The fence of a milking stall stands on two tubular posts, 42.4 mm in diameter, and each needs a foot that fixes it to a concrete floor with M12 anchors. The post's top is tied to the stall's frame, so the foot mainly resists sliding when a cow leans on the fence with up to 1 kN. Cows walk on one side, where nothing may reach more than 50 mm from the post's axis; the other side is free. The fitter drills the floor through the foot with the fence already standing. Manure and water lie round it all the time; yearly need, 4,000.

With one side reserved for hooves, the foot has to grow outward. I make a flat plate that reaches 40 mm from the post's axis on the cow's side and 180 mm on the other, widening from 90 to 190 mm. All anchors then lie 80 to 150 mm outside the fence, where a drill can stand upright beside the rails.

There are five 14 mm holes for M12, more than 1 kN of sideways load requires. The fitter can choose among them when one meets a reinforcing bar or a broken patch of concrete.

The material is 6 mm stainless 304, because the plate stands in manure and its cut edges can't be painted reliably. Corners of 25 mm radius leave no point to trip on or to cut a hoof. Laser cutting is the only forming step, and the post is welded on. A 10 mm hole lies under the tube.

The model, in CadQuery:

```python
"""Post foot."""

import cadquery as cq

FOOT = 6

foot = (
    cq.Workplane("XY")
    .polyline([(40, -45), (40, 45), (-180, 95), (-180, -95)])
    .close()
    .extrude(FOOT)
    .edges("|Z")
    .fillet(25)
)
foot = (
    foot.faces(">Z")
    .workplane(origin=(0, 0, 0))
    .pushPoints([(-150, 55), (-150, -55), (-150, 0), (-80, 38), (-80, -38)])
    .hole(14)  # M12 floor anchors
)
foot = foot.faces(">Z").workplane(origin=(0, 0, 0)).hole(2 * 5)

result = foot
```
